In our repeating pipette, 1 mm of piston travel is 100 µL, and this part turns pawl strokes into that travel. Heights are from the carriage's screw hole, depths forward from the pipette's axis.

- **Pawl:** drives down 49 steps of 1 mm, the first from 8.5 mm up, then must idle up to 64 mm. Its nose is 3 mm wide, 0.15 mm thick at the tip, thickening at 22°, and reaches 12.25 mm deep. Worst load 22 N.
- **Carriage:** socket 8.4 × 7.4 mm, floor at 11 mm, with a central 1.8 mm pilot for a 2.2 × 8 mm tapping screw, whose head is 4.2 mm across and 1.8 mm high.
- **Body:** two parallel rails at 14.4 mm, 8.5 mm apart; a spring presses the part forward onto them. The channel between them ends at 15.25 mm.
- **Slider:** two prongs, 1.1 mm thick, 58.7 to 64.4 mm up, outer faces 6 mm apart. Their 0.45 mm barbs spring inward, then catch at 12.9 mm. Load along the travel 20 N.
- **Dial sleeve:** fills the space out to 11.4 mm above the carriage.

15 to 40 °C. Quantity: 20,000 yearly.

Pitch is dose here, so the material must shrink little over 49 teeth and still be strong. I chose injection-moulded PPS with 40 % glass.

The teeth are 0.65 mm deep, with flat tops for the pawl to push and sloping undersides for it to click back over. Each is 0.7 mm thick at the root. With 22 N at the crest over the nose's 3 mm, that gives 22 × 0.65 / (3 × 0.7²/6) = 58 MPa, well within this resin's strength. Above the last tooth the back is smooth, so the pawl idles.

Wings 12 mm wide run on the rails, while the 8.2 mm spine passes between them. The foot, 8.2 × 7.2 mm, sits in the carriage's socket with 0.1 mm a side, so the screw doesn't locate the rack alone. The screw's head is sunk in a 4.6 mm recess, clear of the channel.

Two windows, each 1.7 mm wide, take the slider's prongs and leave them room to spring inward. The barbs catch on a recessed face 13 mm from the axis.

CAD program (CadQuery, mm):

```python
"""Rack."""

import cadquery as cq

PITCH = 1
TEETH = 49
STROKE = 8.5
BODY_Z = 107
CARRIAGE_Z = 183  # like the other _Z heights, over the syringe's tip; the screw hole is RACK_SCREW above it
SLIDER_Z = 256
PAWL_Z = 224
SLOT_TOP = 151
RAIL_Y = -14.4
NOSE_DROP = 16.5
LANDING_Z = PAWL_Z - NOSE_DROP - STROKE  # where every stroke leaves the pawl's nose
RACK_W, WINGS_W, RACK_FRONT, ROOT_Y, CREST_Y, TOOTH_LAND = 8.2, 12, -15.1, -12.35, -11.7, 0.15
RACK_FOOT, FOOT_BACK, RACK_HEAD_Y, RACK_SEAT_Y = 7.2, -11, -13, -12.7
PRONG_X = 3
PRONG_T = 1.1
PRONG_H = 5.8
BARB = 0.45
RACK_SCREW = 8.5
RACK_Z = CARRIAGE_Z + RACK_SCREW


def span(u0, u1, v0, v1):
    return [(u0, v0), (u1, v0), (u1, v1), (u0, v1)]


def facing_front(y):
    """The plane (x, z) at y; its normal points to the front."""
    return cq.Workplane("XZ", origin=(0, y, 0))


top, slider = BODY_Z + SLOT_TOP - RACK_Z, SLIDER_Z - RACK_Z
faces = [LANDING_Z - RACK_Z + k * PITCH for k in range(1, TEETH + 1)]
teeth = [p for z in faces for p in ((ROOT_Y, z - PITCH + 0.3), (CREST_Y, z - TOOTH_LAND), (CREST_Y, z), (ROOT_Y, z))]
foot = [(RACK_FRONT, -RACK_FOOT / 2), (FOOT_BACK, -RACK_FOOT / 2), (FOOT_BACK, RACK_FOOT / 2), (ROOT_Y, RACK_FOOT / 2)]
mullion = PRONG_X - PRONG_T - BARB - 0.1
rack = (
    cq.Workplane("YZ")
    .polyline(foot + teeth + [(ROOT_Y, top), (RACK_FRONT, top)])
    .close()
    .extrude(RACK_W / 2, both=True)
)

# The wings run on the body's rails
wings = (
    facing_front(RACK_HEAD_Y)
    .polyline(span(-WINGS_W / 2, WINGS_W / 2, -RACK_FOOT / 2, top))
    .close()
    .extrude(RACK_HEAD_Y - RAIL_Y)
)
rack = rack.union(wings)

# The slider snaps into two windows; between them the pawl idles on a smooth track once the teeth are used up
low, high = slider - PRONG_H - 0.1, slider + 0.05
window = (
    facing_front(ROOT_Y)
    .polyline(span(mullion, PRONG_X + 0.05, low, high))
    .close()
    .extrude(3)
    .union(
        facing_front(ROOT_Y)
        .polyline(span(mullion, RACK_W, low, high))
        .close()
        .extrude(ROOT_Y - RACK_HEAD_Y)
    )
)
rack = rack.cut(window).cut(window.mirror("YZ"))

result = rack.copyWorkplane(facing_front(RACK_FRONT)).cboreHole(2 * 1.25, 2 * 2.3, RACK_SEAT_Y - RACK_FRONT)
```
